A shuttle carriage ends its travel against a rubber buffer. It needs a piece that meets the buffer and passes the blow on.

All positions are from the middle of the carriage's top, with x along the travel and z up.
- The buffer is 8 mm in diameter, with its axis at y 0, z -9. Contact must occur at x -48.
- A bracket's foot lies on the carriage. It ends at x -38, its top is at z 5, and it has M3 threads at x -33.5, y ±8.
- The carriage itself ends at x -36.
- The motor's fixed surface lies at z -14 and must not be touched.
- A runaway carriage hits with about 520 N.
- The piece must come off from above.
- One per machine, 120 a year.

The blow should go into the bracket's foot by contact and not through the small screws alone. So the piece is a hook: a plate 3.5 mm thick lies on the foot, and a leg 10 mm thick hangs in front and bears on the foot's end at x -38. The leg's outer face is the contact face at x -48.

The leg ends at z -12. That covers all but the lowest millimetre of the buffer and stays 2 mm above the motor.

The buffer pushes 9 mm below the foot's lower edge. The leg is 25 mm wide, so it sees 520 × 9 / (25 × 10²/6) = 11 MPa. The same lever pulls the plate back with 520 × 9 / 6.75 = 690 N, shared by two M3 screws from above.

It is milled from aluminium flat bar.

The part in CadQuery (millimetres):

```python
"""Left striker."""

import cadquery as cq

SIDES = (-1, 1)
CLEARANCE = {1.6: 1.8, 2: 2.4, 3: 3.4, 4: 4.5, 5: 5.5, 6: 6.6}
BROKEN_EDGE = 0.4

CARRIAGE_W = 94
STRIKER_T, STRIKER_DROP, STRIKER_X = 3.5, 12, 48  # the leg bears on the end of the bracket's foot
LEFT_STRIKER_PLAN = (STRIKER_X - 30, 25)
LEFT_STRIKER_SCREWS = [(-33.5, s * 8) for s in SIDES]
FOOT_X = -38
FOOT_T = 5

top = FOOT_T + STRIKER_T

part = (
    cq.Workplane("XY", origin=(-STRIKER_X, 0, -STRIKER_DROP))
    .box(*LEFT_STRIKER_PLAN, STRIKER_DROP + top, centered=(False, True, False))
    .edges("|Z")
    .chamfer(1)
    .faces(">Z")
    .edges()
    .chamfer(BROKEN_EDGE)
)

pocket = cq.Workplane("XY", origin=(FOOT_X, 0, -STRIKER_DROP)).box(
    -FOOT_X, CARRIAGE_W, STRIKER_DROP + FOOT_T, centered=(False, True, False)
)

result = (
    part.cut(pocket)
    .copyWorkplane(cq.Workplane("XY", origin=(0, 0, top)))
    .pushPoints(LEFT_STRIKER_SCREWS)
    .hole(CLEARANCE[3])
)
```
